- Output wheel of a worm drive in a robot's finger or thumb joint. It must hold the load with the power off.
- Worm: single start, right-hand, module 0.4, pitch diameter 4.8 mm, 60 HRC and polished; 7.2 mm between axes; ratio 24:1.
- Travel: up to 91°.
- Shaft: a six-sided key, 3.92 mm across flats, with one flat 0.15 mm further out.
- Side room: 6.1 mm between two bush flanges, which locate the wheel.
- On the side away from the worm, a fixed eye of 4.8 mm diameter stands 6 mm from the wheel's axis.
- Worst torque: 2.25 N m, standing still.
- EP grease, indoors.
- Six per hand, 6,000 a year, the same for every joint.

2.25 N m at a pitch radius of 4.8 mm puts 470 N on the teeth, an estimated 700 MPa in bending. The usual bronze would yield, so the wheel is 42CrMo4 at 48 HRC. It stays 12 HRC softer than the worm, and is phosphated to hold grease.

Steel on steel needs a wide contact. The 3 mm face is throated and plunge-hobbed with a hob of the worm's size, so flanks and root wrap round the worm. After hardening, the flanks are lapped on a master worm until they bear along a line. Wear still needs a life test.

A full wheel, 5.3 mm in radius, would hit the eye, whose near side is 3.6 mm from the axis. So only nine teeth stay, a sector of 135°, which covers 91° with teeth to spare at both ends. The rest is cut back to the hub, 3.1 mm in radius.

The hub is 6.05 mm wide, which leaves 0.05 mm between the flanges and the longest key seat that fits.

CAD program (FreeCAD, mm):

```python
"""Worm wheel."""

import math
import FreeCAD as App
import Part
from FreeCAD import Vector

KEY_FLATS = (4.5, 3.9, 3.3)
KEY_STEP = 0.15
LEAD_IN = 0.3
MODULE, TEETH, PRESSURE_ANGLE, BACKLASH = 0.4, 24, 20, 0.03
WORM_D, WHEEL_D = 4.8, MODULE * TEETH
WORM_LEAD = math.pi * MODULE
CENTRES = (WORM_D + WHEEL_D) / 2
WHEEL_OD, WHEEL_FACE, WHEEL_HUB_D, WHEEL_HUB_W, SECTOR_TEETH = 10.6, 3, 6.2, 6.05, 9
ORIGIN, AXIS = Vector(0, 0, 0), Vector(0, 0, 1)


def polar(r, degrees, about=(0, 0)):
    return about[0] + r * math.cos(math.radians(degrees)), about[1] + r * math.sin(math.radians(degrees))


def outline(*corners):
    """A face from corners (u, v)."""
    points = [Vector(u, v, 0) for u, v in corners]
    return Part.Face(Part.makePolygon(points + points[:1]))


def upright(face, z0, z1):
    """A plan (x, y) drawn out along Z."""
    return face.translated(Vector(0, 0, z0)).extrude(Vector(0, 0, z1 - z0))


def lead_in(d, at, way):
    """The chamfer at the mouth of a bore."""
    cone = Part.makeCone(d / 2 + LEAD_IN, d / 2 - LEAD_IN, 2 * LEAD_IN, at, way)
    return cone.rotated(ORIGIN, AXIS, 90)  # the seam lies at a corner of the key


def key_corners(flats):
    """A hexagon whose side on the first axis stands further out, so that it enters its seat one way only."""
    corners = [polar(flats / math.sqrt(3), 30 + 60 * k) for k in range(6)]
    slide = KEY_STEP / math.cos(math.radians(30))
    return [polar(slide, -30, corners[0]), *corners[1:5], polar(slide, 30, corners[5])]


def key(flats):
    return outline(*key_corners(flats))


WORM_OD = WORM_D + 2 * MODULE
THROAT_R, HOB_R, TOOTH_STEP = WORM_D / 2 - MODULE, WORM_D / 2 + 1.25 * MODULE, 360 / TEETH  # the hob is the worm, with tips that cut the root's clearance


def flank_point(z, depth, side):
    """Where the worm's thread, a depth inside the pitch line, rolls on the wheel in the plane z; the gap lies about the first axis."""
    u, slope, lead = WORM_D / 2 + depth, math.tan(math.radians(PRESSURE_ANGLE)), WORM_LEAD / 2 / math.pi
    r = math.hypot(u, z)
    thread = lead * math.atan2(z, u) + side * ((WORM_LEAD + BACKLASH) / 4 - (r - WORM_D / 2) * slope)
    contact = depth / (lead * z / r**2 + side * slope * u / r)
    turn = App.Rotation(AXIS, -math.degrees((contact - thread) / (WHEEL_D / 2)))
    return turn.multVec(Vector(CENTRES - u, contact, z))


def spline(points):
    curve = Part.BSplineCurve()
    curve.interpolate(Points=points, Parameters=[float(k) for k in range(len(points))])
    return curve.toShape()


def tooth_gap():
    """One gap between two teeth: its flanks and its root wrap round the worm, so that the flanks touch it along a line."""
    sections = []
    for z in ((WHEEL_FACE / 2 + 0.05) * k / 2 for k in range(-2, 3)):
        deepest, middle = math.sqrt((WORM_OD / 2) ** 2 - z**2) - WORM_D / 2, z * MODULE / WORM_D
        flanks = [[flank_point(z, deepest - (deepest + 0.56) * k / 4, side) for k in range(5)] for side in (1, -1)]
        root = [Vector(CENTRES - math.sqrt(HOB_R**2 - z**2), middle + side * MODULE / 3, z) for side in (1, -1)]
        sections.append(Part.Wire([
            spline(flanks[0]),
            Part.makeLine(flanks[0][-1], flanks[1][-1]),
            spline(flanks[1][::-1]),
            Part.makeLine(flanks[1][0], root[1]),
            Part.makeLine(root[1], root[0]),
            Part.makeLine(root[0], flanks[0][0]),
        ]))
    return Part.makeLoft(sections, True, False, False, 8)


def sector_relief():
    """The teeth that are milled away, to clear the fixed eye."""
    half = SECTOR_TEETH * TOOTH_STEP / 2
    return outline((0, 0), *(polar(9, half + (360 - 2 * half) * k / 4) for k in range(5)))


def make_wheel():
    """Throated worm wheel, cut down to a sector that is the same either way round. The worst torque bends its teeth with 700 MPa, so it is tempered steel and not bronze.
    It is plunge-hobbed with stock on its flanks, lapped to size on a master worm so that they bear along a line, and phosphated. It is 12 HRC softer than the polished worm; the grease has EP additives and molybdenum disulphide."""
    wheel = Part.makeCylinder(WHEEL_OD / 2, WHEEL_FACE, Vector(0, 0, -WHEEL_FACE / 2))
    wheel = wheel.cut(Part.makeTorus(CENTRES, THROAT_R))
    wheel = wheel.rotated(ORIGIN, AXIS, 180)  # the seams lie in the relief
    gap = tooth_gap()
    for k in range(SECTOR_TEETH + 1):
        wheel = wheel.cut(gap.rotated(ORIGIN, AXIS, (k - SECTOR_TEETH / 2) * TOOTH_STEP))
    wheel = wheel.cut(upright(sector_relief(), -5, 5))
    hub = Part.makeCylinder(WHEEL_HUB_D / 2, WHEEL_HUB_W, Vector(0, 0, -WHEEL_HUB_W / 2))
    wheel = wheel.fuse(hub.rotated(ORIGIN, AXIS, 180))
    wheel = wheel.cut(upright(key(KEY_FLATS[1]), -5, 5))
    for side in (1, -1):
        wheel = wheel.cut(lead_in(KEY_FLATS[1], Vector(0, 0, side * WHEEL_HUB_W / 2), Vector(0, 0, -side)))
    return wheel


result = make_wheel()
Part.show(result)
```
